Four barn doors on a film lamp hang from one carrier that can be rotated about the beam and lifted out. It runs in three claws: their channels have a floor at 100.5 mm radius and side ribs that reach in to 95 mm, and a felt pad in each presses it forward against the front rib. The doors' hinge pins are 4 mm thick and lie on a square, 90 mm from the beam axis and 21 mm ahead of the carrier's rear face. On each pin the carrier may use 26 mm, from 8 mm on one side of the middle to 18 mm on the other; a spring on the 8 mm side presses it along the pin with 150 N, against the door's knuckle on the other side. The pins mustn't turn in the carrier. Leave at least 150 mm clear for the light. It gets hot near the lens. We need 3,000 a year.

I cut it from one sheet of 1.5 mm steel: a flat ring with four hinge tabs bent forward. The ring is 200 mm outside, which gives 0.5 mm of play in the claws and 5 mm behind their ribs. Its 162 mm opening clears the light.

The tabs are cut from the waste inside the opening, so the blank is no larger than the ring. Each is 26 mm wide, with 2 mm reliefs beside its bend, and ends in a curl round the pin. The curl is squeezed shut on the pin at assembly, which keeps it from turning.

The spring and the door's knuckle squeeze the tab from both sides along its width, so the 150 N doesn't bend it. Laser cutting and bending need no dedicated blanking die at this volume. The frame is tumbled to take the burrs off, then powder coated.

The part in CadQuery (millimetres):

```python
"""Door frame."""

import math

import cadquery as cq

FLANGE_R = 100
FRAME_X, FRAME_T, FRAME_IN, TAB_W, TAB_RELIEF = 165, 1.5, 81, 26, 2
HINGE_X = 186
HINGE_R = 90
TAB_EYE_R = 1.98
EYE_ARC = 270
KNUCKLE_FROM = 18
TAB_YS = (KNUCKLE_FROM - TAB_W, KNUCKLE_FROM)

TAB_ROOT = HINGE_R - TAB_EYE_R + FRAME_T  # where a tab's bend starts
EYE_Z = HINGE_X - FRAME_X


def polar(centre, r, angle):
    """A point (x, z) about a centre; angles run from +x toward +z."""
    a = math.radians(angle)
    return (centre[0] + r * math.cos(a), centre[1] + r * math.sin(a))


bend = (TAB_ROOT, 2 * FRAME_T)
eye = (HINGE_R, EYE_Z)
eye_end = 180 - EYE_ARC
eye_mid = 180 - EYE_ARC / 2

tab = (
    cq.Workplane("XZ", origin=(0, TAB_YS[1], 0))
    .moveTo(*polar(bend, 2 * FRAME_T, 270))
    .threePointArc(polar(bend, 2 * FRAME_T, 225), polar(bend, 2 * FRAME_T, 180))
    .lineTo(*polar(eye, TAB_EYE_R + FRAME_T, 180))
    .threePointArc(
        polar(eye, TAB_EYE_R + FRAME_T, eye_mid),
        polar(eye, TAB_EYE_R + FRAME_T, eye_end),
    )
    .lineTo(*polar(eye, TAB_EYE_R, eye_end))
    .threePointArc(polar(eye, TAB_EYE_R, eye_mid), polar(eye, TAB_EYE_R, 180))
    .lineTo(*polar(bend, FRAME_T, 180))
    .threePointArc(polar(bend, FRAME_T, 225), polar(bend, FRAME_T, 270))
    .close()
    .extrude(TAB_W)
)

notch = (
    cq.Workplane("XY")
    .center(TAB_ROOT - 10, sum(TAB_YS) / 2)
    .rect(20, TAB_W + 2 * TAB_RELIEF)
    .extrude(FRAME_T)
)

frame = cq.Workplane("XY").circle(FLANGE_R).circle(FRAME_IN).extrude(FRAME_T)
for angle in (0, 90, 180, 270):
    frame = frame.cut(notch.rotate((0, 0, 0), (0, 0, 1), angle))
for angle in (0, 90, 180, 270):
    frame = frame.union(tab.rotate((0, 0, 0), (0, 0, 1), angle))

result = frame
```
